This shaft works the mechanism of a sample tool from a magnet rotor at the far end of a vacuum rod. It turns without end inside a Ø16 tube. Distances run back from its tip.

- Tool: needs Ø6 with a flat 10 mm long, 5 mm across, at the tip.
- Two ball bearings, 6 × 13 × 5: from 45 to 50 mm, floating by 0.5 mm, and from 451.5 to 456.5 mm. The second takes the shaft's rearward pull, about 17 N.
- Rotor hub: Ø6.02 bore, ending at 580 mm. Its two M3 set screws, at 571.8 and 576.7 mm, face the same way as the tool's flat.
- A 2.5 mm thick buffer disc behind the hub must be kept on, with 0.2 mm of play.
- The tube's closed end: 585.5 mm.

Torque is 1 N m; the magnets slip at an estimated 1.7 N m. Bearings go on by hand, dry. Bake at 230 °C. Make 60 a year.

Tool, bearings and rotor all ask for 6 mm, so the shaft keeps one diameter from end to end. That lets cold-drawn 316L bar be ground centreless to Ø5.99, on which the dry bearings slide by hand.

At 584.5 mm long it stops 1 mm short of the tube's closed end. Shoulders would break the single diameter, so three grooves for E-clips do their work. One clip pulls on the rear bearing, one keeps the front bearing in place with its float, and one holds the buffer.

Two of the grooves, Ø5, are the weakest sections in the torque's path: 16 × 1,000 / (π × 5³) = 41 MPa at 1 N m, and 69 MPa when the magnets slip. Between rotor and tool the shaft winds up by 1,000 × 570 / (75,000 × 126) = 0.06 rad, or 3.5°.

A second flat, 10 mm long, lies under the rotor's set screws, so they drive on a face and not on a round.

CAD program (FreeCAD, mm):

```python
"""Inner shaft. Its rear end lies at z = 0 and its tip at z = 584.5. Stations (_X, _XS) count from the rod's flange face, 45.5 behind the tip, positive toward the tip."""

import FreeCAD as App
import Part
from FreeCAD import Vector

STROKE = 300
LENGTH = STROKE + 256
EDGE = 0.3
SLIDE_FIT = 0.01  # dry bearings go on by hand: journals lie so much under their size (g5), and seats over it (G6)
SMALL_W = 5  # 686ZZ
E_CLIP_GROOVE_D = 5
E_CLIP_T = 0.7
E_CLIP_GROOVE_W = E_CLIP_T + 0.05
PLUG_FLOOR = 16  # thickness of the plug that closes the tube's rear end
OUTER_END_X = 17.5
INNER_D, INNER_END_X = 6, 45.5
REAR_STOP_X = PLUG_FLOOR - LENGTH
INNER_X = REAR_STOP_X + 1  # stays clear of the plug
FLAT_L, FLAT_ACROSS = 10, 5
REAR_FLAT_L = 10  # under the rear rotor's screws
NEAR_SIDE = 180
NOSE_SPIGOT_L = 22
BUFFER_T = 2.5
REAR_BUFFER_L = 5.5
REAR_BUFFER_PLAY = 0.2
FRONT_RING_XS, REAR_RING_XS = (-446, -423), (-508,)
MAGNET_L = 20
DRUM_MARGIN = 5
RIM_MARGIN = 6
DRUM_LAND = 1
FRONT_ROTOR_X = FRONT_RING_XS[0] - MAGNET_L / 2 - DRUM_MARGIN
REAR_ROTOR_X = REAR_RING_XS[0] - MAGNET_L / 2 - DRUM_MARGIN
REAR_COVER_L = DRUM_MARGIN + MAGNET_L + RIM_MARGIN
FRONT_COVER_L = REAR_COVER_L + FRONT_RING_XS[1] - FRONT_RING_XS[0]
FRONT_DRUM_L = FRONT_COVER_L + DRUM_LAND
REAR_HUB_L = REAR_ROTOR_X - REAR_STOP_X - REAR_BUFFER_L
REAR_FLAT_X = REAR_ROTOR_X - REAR_HUB_L / 2
OUTER_X = FRONT_ROTOR_X + FRONT_DRUM_L
INNER_L = INNER_END_X - INNER_X
SMALL_XS = (OUTER_X - SMALL_W, OUTER_END_X - NOSE_SPIGOT_L)
NOSE_FLOAT = 0.5  # the nose bearing takes no thrust: it floats between its shoulder and an E-clip
E_CLIP_XS = (OUTER_X, SMALL_XS[1] - NOSE_FLOAT - E_CLIP_T, REAR_STOP_X + REAR_BUFFER_L - BUFFER_T - REAR_BUFFER_PLAY - E_CLIP_T)

shaft = Part.makeCylinder((INNER_D - SLIDE_FIT) / 2, INNER_L)
shaft = shaft.makeChamfer(EDGE, [e for e in shaft.Edges if isinstance(e.Curve, Part.Circle)])
for x in E_CLIP_XS:
    base = Vector(0, 0, x + E_CLIP_T / 2 - INNER_X - E_CLIP_GROOVE_W / 2)
    groove = Part.makeCylinder(INNER_D, E_CLIP_GROOVE_W, base)
    groove = groove.cut(Part.makeCylinder(E_CLIP_GROOVE_D / 2, E_CLIP_GROOVE_W, base))
    shaft = shaft.cut(groove)
for middle, flat in ((INNER_L, 2 * FLAT_L), (REAR_FLAT_X - INNER_X, REAR_FLAT_L)):
    corner = Vector(FLAT_ACROSS - INNER_D / 2, -INNER_D / 2, middle - flat / 2)
    box = Part.makeBox(INNER_D, INNER_D, flat, corner)
    shaft = shaft.cut(box.rotated(Vector(0, 0, 0), Vector(0, 0, 1), NEAR_SIDE))

result = shaft
Part.show(result)
```
